Grippers bolt to a robot's wrist through this piece, which turns with the last reducer's output. The output has a 105 mm rim, M10 threads 18 deep on a 66 mm circle at 0, ±30, 150, 180 and 210 degrees, an 8 mm pin at 270 and a grease port at 90 that must stay reachable; its fixed case lies 7 mm behind the output's face. Tools are rings, open inside 84 mm, that centre on a 134 mm rim, with six M8 screws on a 100 circle from 30 degrees on and an 8 mm dowel at 0; a 6 mm gauge pin also has to enter the rim at 270 degrees. It passes 167 N m at most with a 10 kg load, in oil mist, and 200 are made yearly.

Two rims have to run true to each other, so this is a lathe job, from C45 bar. A recess of 105 mm, 5 deep, centres the flange on the output. That leaves 2 mm to the fixed case. The outside is turned to 133.96 for the tool's ring.

The tool's M8 threads lie over the reducer's face, so I keep them blind. With 11 mm of full thread, the drill's point goes 16 deep, and that settles the 17 mm of metal between recess and front face. Over the rim the flange is 22 thick.

Six M10 screws hold it. Their heads stand on the front face, inside 82 mm, where the open ring clears them. Sinking them 10 deep would leave only 7 mm under each head. The 8 mm hole at 270 degrees takes the output's pin, an M10 thread at 90 makes the grease port reachable from the front, and a 6 mm hole in the rim serves the gauge. Black oxide protects it and hardly changes the fits.

CAD program (FreeCAD, mm):

```python
"""Tool flange."""

import math
import FreeCAD as App
import Part
from FreeCAD import Vector

LEAD_IN = 0.8
PLAY = 0.04
DOWEL = (8, 20)
PITCH = {3: 0.5, 4: 0.7, 5: 0.8, 6: 1, 8: 1.25, 10: 1.5, 12: 1.75, 14: 2, 16: 2, 20: 2.5}
CLEARANCE = {3: 3.4, 4: 4.5, 5: 5.5, 6: 6.6, 8: 9, 10: 11, 12: 13.5, 14: 15.5, 16: 17.5}
DRILL_POINT = 140
Y_WAY = Vector(0, 1, 0)
DOWN = Vector(0, 0, -1)


def polar(radius, angle, z=0):
    return Vector(radius * math.cos(math.radians(angle)), radius * math.sin(math.radians(angle)), z)


def evenly(count, first=0):
    return [first + 360 * k / count for k in range(count)]


def grouped(middles, spread):
    return [middle + step for middle in middles for step in spread]


def ring(circle, angles, z=0):
    """Points on a pitch circle round the z axis."""
    return [polar(circle / 2, angle, z) for angle in angles]


# cycloidal reducer size 20E, 50:1, 167 N m, with input gear
REDUCER_OUTPUT = 105
REDUCER_CIRCLE = 66
SCREW_ANGLES = grouped(evenly(2), (-30, 0, 30))
DOWEL_ANGLE, WAY_ANGLE = 270, 90
PILOT = 5
FLANGE_D, FLANGE_THICK = 134, 22
FLANGE_CIRCLE, FLANGE_RECESS = 100, 25  # only the holes follow ISO 9409-1-100-6-M8: a tool is a ring that clears the six screw heads, and centres on the rim (h8) and the dowel
TOOL_ZERO = 6


def rim(shape, radius, z):
    """The circular edges of a radius at a height."""
    return [e for e in shape.Edges if isinstance(e.Curve, Part.Circle)
            and abs(e.Curve.Radius - radius) < 1e-4 and abs(e.Curve.Center.z - z) < 1e-4]


def pilot_depth(kind, d, depth):
    """How deep the drill's full diameter goes ahead of a tap or reamer."""
    return depth + (3 * PITCH[d] if kind == "tap" else 1.5)


def pilot_size(kind, d):
    return round(d - PITCH[d], 2) if kind == "tap" else round(d - 0.2, 1)


def through(d, mouth, depth):
    return Part.makeCylinder(d / 2, depth, mouth, DOWN)


def seat(d, mouth, depth):
    lead = Part.makeCone(d / 2 + LEAD_IN, d / 2, LEAD_IN, mouth, DOWN)
    return Part.makeCylinder(d / 2, depth, mouth, DOWN).fuse(lead)


def blind(kind, d, mouth, depth, way=DOWN):
    """A tapped or reamed hole with its pilot drilling."""
    r, deep = pilot_size(kind, d) / 2, pilot_depth(kind, d, depth)
    pilot = Part.makeCylinder(r, deep, mouth, way)
    point = Part.makeCone(r, 0, r / math.tan(math.radians(DRILL_POINT / 2)), mouth + way * deep, way)
    return Part.makeCylinder(d / 2, depth, mouth, way).multiFuse([pilot, point])


def spigot(d, play=PLAY):
    return (d - play) / 2


FLANGE_FACE = FLANGE_THICK - PILOT

piece = Part.makeCylinder(spigot(FLANGE_D), FLANGE_THICK, Vector(0, 0, -PILOT))
piece = piece.cut(Part.makeCylinder(REDUCER_OUTPUT / 2, PILOT, Vector(0, 0, -PILOT)))
piece = piece.makeChamfer(LEAD_IN, rim(piece, REDUCER_OUTPUT / 2, -PILOT))
piece = piece.makeChamfer(0.5, rim(piece, spigot(FLANGE_D), -PILOT))
piece = piece.makeChamfer(1, rim(piece, spigot(FLANGE_D), FLANGE_FACE))

holes = [seat(FLANGE_RECESS, Vector(0, 0, FLANGE_FACE), 6)]
holes += [through(CLEARANCE[10], p, FLANGE_FACE) for p in ring(REDUCER_CIRCLE, SCREW_ANGLES, FLANGE_FACE)]
holes += [blind("tap", 8, p, 11) for p in ring(FLANGE_CIRCLE, evenly(6, 30), FLANGE_FACE)]
holes.append(blind("ream", 8, polar(FLANGE_CIRCLE / 2, 0, FLANGE_FACE), 10))
holes.append(through(DOWEL[0], polar(REDUCER_CIRCLE / 2, DOWEL_ANGLE, FLANGE_FACE), FLANGE_FACE))
holes.append(through(10, polar(REDUCER_CIRCLE / 2, WAY_ANGLE, FLANGE_FACE), FLANGE_FACE))
holes.append(blind("ream", TOOL_ZERO, Vector(0, -FLANGE_D / 2, FLANGE_FACE - FLANGE_THICK / 2), 8, Y_WAY))

for hole in holes:
    piece = piece.cut(hole)

result = piece.removeSplitter()
Part.show(result)
```
